Inside each wheel of a rover sits a gearmotor, and the wheel turns round it on its own bearings. This part brings the motor's torque from the shaft out to the wheel.

Distances run outward from the rim's outer face:
- Wheel: six M5 screws on a 90 mm circle clamp this part to the rim. The hub stands out 13 mm there, 72 mm in diameter.
- The fixed motor sleeve, up to 50 mm across, and its screw heads reach out to 50 mm and must not be touched.
- Motor shaft: 12 mm, ending at 63 mm, with a 4 mm key that stands 1.6 mm proud from 53 to 62 mm.
- A dust cap rests at 63 mm.
- Torque: 8 Nm rated, 20 Nm at peak, in both directions. The wheel's weight doesn't pass through here.
- Desert dust, and a hub near 70 C.

Four a year.

The torque has to go round the motor sleeve, so the part is a cup: a flange on the rim, a thin barrel over the sleeve, and a boss on the shaft. All of it is round, so I turn it, then broach the keyway and drill the flange.

The key settles the material. At 20 Nm it presses with about 2.9 kN on 1.6 x 9 mm, which is 204 MPa. That is too close to the yield of 6061, so I use 7075-T6, anodised black.

The barrel has little to do. It is 76 mm outside and 72.1 inside, and 20 Nm shears it at about 1 MPa. The same bore slips over the 72 mm hub with 0.1 mm of play. The boss centres the cup: it is bored 12.02 mm and has only 0.02 mm of play on the shaft.

The end wall is 3 mm thick and starts at 52 mm, 2 mm clear of the screw heads. The 24 mm boss runs on to 63 mm, so the whole key is engaged. The 102 mm flange is 5 mm thick.

CAD program (build123d, mm):

```python
"""Drive cup. Takes the gearbox's torque to the wheel screws.

z runs outward along the axle from the wheel's middle; the rim's outer face is at z = 6.
"""

import math
from collections import namedtuple
from build123d import *

PZ = (0, 0, 1)
SIDES = (-1, 1)


def both(half):
    return -half, half


def circle(d, count, first=0):
    return [polar(d / 2, first + 360 * k / count) for k in range(count)]


def polar(r, angle):
    return r * math.cos(math.radians(angle)), r * math.sin(math.radians(angle))


PITCH = {3: 0.5, 4: 0.7, 5: 0.8, 6: 1, 8: 1.25}
CLEAR = {3: 3.4, 4: 4.5, 5: 5.5, 6: 6.6, 8: 9}
EDGE = 0.4  # lead-in on turned edges
RIM_WEB = 6
WHEEL_HUB_D = 72
WHEEL_FLANGE_D = 102
CUP_FRONT = 64
CUP_BOSS = (CUP_FRONT - 6, CUP_FRONT + 5)
CUP_KEY = (4, 7.8)
WHEEL_SCREWS = circle(90, 6)
SECTIONS = []
HOLES = []
Drilling = namedtuple("Drilling", "kind at way d depth through sink")


def seat(origin, z=PZ, x=None):
    return Plane(origin, x_dir=x, z_dir=z).location


def on_z(points, z):
    return [(a, b, z) for a, b in points]


def outline(points, plane=Plane.XY, radius=0):
    with BuildSketch(plane) as sketch:
        with BuildLine():
            Polyline(*points, close=True)
        make_face()
        if radius:
            fillet(sketch.vertices(), radius)
    return sketch.sketch


def section(points, edge=EDGE):
    """Half section (r, z) of a round piece, anticlockwise, with its square outside edges broken."""
    broken = []
    for a, b, c in zip(points[-1:] + points, points, points[1:] + points[:1]):
        before, after = Vector(b) - Vector(a), Vector(c) - Vector(b)
        if edge and b[0] and before.normalized().cross(after.normalized()).Z > 0.99 and min(before.length, after.length) > 2.2 * edge:
            broken += [tuple(Vector(b) + way.normalized() * edge)[:2] for way in (-before, after)]
        else:
            broken.append(b)
    SECTIONS.append(broken)
    return outline(broken, Plane.XZ)


def stepped(outside, inside=None, edge=EDGE):
    """Half section from steps: z, diameter, z, diameter ... z, outside and inside."""
    def run(steps):
        return [(steps[k] / 2, steps[k + end]) for k in range(1, len(steps), 2) for end in SIDES]
    return section(run(outside) + run(inside or (outside[0], 0, outside[-1]))[::-1], edge)


def rod(points, way, d, length, mode=Mode.ADD):
    with Locations(*[seat(p, way) for p in points]):
        Cylinder(d / 2, length, align=(Align.CENTER, Align.CENTER, Align.MIN), mode=mode)


def cut(points, way, d, length):
    rod(points, way, d, length, Mode.SUBTRACT)


def cone(points, way, d, length, end=0):
    with Locations(*[seat(p, way) for p in points]):
        Cone(d / 2, end / 2, length, align=(Align.CENTER, Align.CENTER, Align.MIN), mode=Mode.SUBTRACT)


def block(x, y, z, mode=Mode.ADD):
    with Locations((sum(x) / 2, sum(y) / 2, sum(z) / 2)):
        Box(abs(x[1] - x[0]), abs(y[1] - y[0]), abs(z[1] - z[0]), mode=mode)


def holes(kind, points, way, d, depth, through=False, sink=0):
    """Machined holes from their mouths along way: "drill", "ream", "tap", or "bore" with a flat floor. Blind ones end in the drill's point."""
    HOLES.extend(Drilling(kind, p, way, d, depth, through, sink) for p in points)
    cut(points, way, d, depth)
    if sink:
        cone(points, way, sink, (sink - d) / 2, d)
    if not through and kind != "bore":
        core, floor = {"tap": (d - PITCH.get(d, 0), depth + 2 * PITCH.get(d, 0)), "ream": (d - 0.2, depth + 1), "drill": (d, depth)}[kind]
        if floor > depth:
            cut(points, way, core, floor)
        cone([Vector(p) + Vector(way) * floor for p in points], way, core, 0.3 * core)


with BuildPart() as p:
    revolve(stepped((RIM_WEB, WHEEL_FLANGE_D, RIM_WEB + 5, 76, CUP_BOSS[0] + 3, 24, CUP_BOSS[1]), (RIM_WEB, WHEEL_HUB_D + 0.1, CUP_BOSS[0], 12.02, CUP_BOSS[1])), Axis.Z)
    block((0, CUP_KEY[1]), both(CUP_KEY[0] / 2), CUP_BOSS, Mode.SUBTRACT)
    holes("drill", on_z(WHEEL_SCREWS, RIM_WEB), PZ, CLEAR[5], 5, True)

result = p.part
```
